Needed: 60 small pillars a year, three for each robot. They hold a sheet-steel aerial housing down on its floor plate.

- The housing's roof is 1.9 mm steel. The floor is a 4.8 mm steel plate. The clear gap between them is 61.3 mm.
- The housing must come off for cable work with one hex key from below. M6 × 16 screws pass up through the floor.
- No screw head or hole may show on the roof, which has to stay watertight.
- The housing with its aerials weighs about 5 kg and is shaken at up to 5 g.
- Cables are pushed past the pillars by hand.

The load is tiny: 5 kg at 5 g is 245 N, about 80 N a pillar. Thread, weld and length set the design.

A pillar that is welded under the roof leaves no hole above, so the material must weld to steel sheet: S235 bright bar, turned, faced to 61.3 mm and tapped. That length fills the gap, and the screw clamps solid metal without pulling the roof down.

The diameter is 14 mm. It leaves 4 mm of wall round the M6 thread and gives a weld ring that thin sheet can take. Only the lower end is tapped, 14 mm deep in a 20 mm drilled hole. The screw reaches 11.2 mm into it, nearly two diameters, and can't bottom. The upper end stays solid, so the weld's heat is far from the thread. The lower rim has a 0.5 mm chamfer.

The model, in build123d:

```python
"""Head standoff."""

from math import acos, sin, tan
from build123d import *

PANEL = 1.9
T5 = 4.76
BLIND_THREAD, BLIND_PILOT = 14, 20  # depths of small blind threads
HEAD_FLOOR = 68


def outline(points):
    """A face from corners (u, v), or (u, v, radius) where they are rounded."""
    corners, stations = [Vector(*p[:2]) for p in points], []
    for k, p in enumerate(points):
        here = corners[k]
        if len(p) < 3 or not p[2]:
            stations.append([here])
            continue
        back, on = (corners[k - 1] - here).normalized(), (corners[(k + 1) % len(points)] - here).normalized()
        half = acos(back.dot(on)) / 2
        stations.append([here + back * (p[2] / tan(half)), here + (back + on).normalized() * (p[2] / sin(half) - p[2]), here + on * (p[2] / tan(half))])
    edges = []
    for a, b in zip(stations, stations[1:] + stations[:1]):
        edges += [Edge.make_three_point_arc(*a)] if len(a) == 3 else []
        edges += [Edge.make_line(a[-1], b[0])] if (a[-1] - b[0]).length > 1e-6 else []
    face = Face(Wire(edges))
    return face if face.normal_at().Z > 0 else -face


def turned(profile, mode=Mode.ADD):
    """A body of revolution about z from (radius, z) corners."""
    revolve(Plane.XZ * outline(profile), Axis.Z, mode=mode)


STANDOFF_D, STANDOFF_L = 14, HEAD_FLOOR - T5 - PANEL


def blind_thread(d, pilot):
    """Half the profile of a tapped hole in the face at z = 0, from the drill's point to the mouth."""
    return [(0, BLIND_PILOT + 0.3 * pilot), (pilot / 2, BLIND_PILOT), (pilot / 2, BLIND_THREAD), (d / 2, BLIND_THREAD), (d / 2, 0)]


with BuildPart() as standoff:
    turned([*blind_thread(6, 5), (STANDOFF_D / 2 - 0.5, 0), (STANDOFF_D / 2, 0.5), (STANDOFF_D / 2, STANDOFF_L), (0, STANDOFF_L)])

result = standoff.part
```
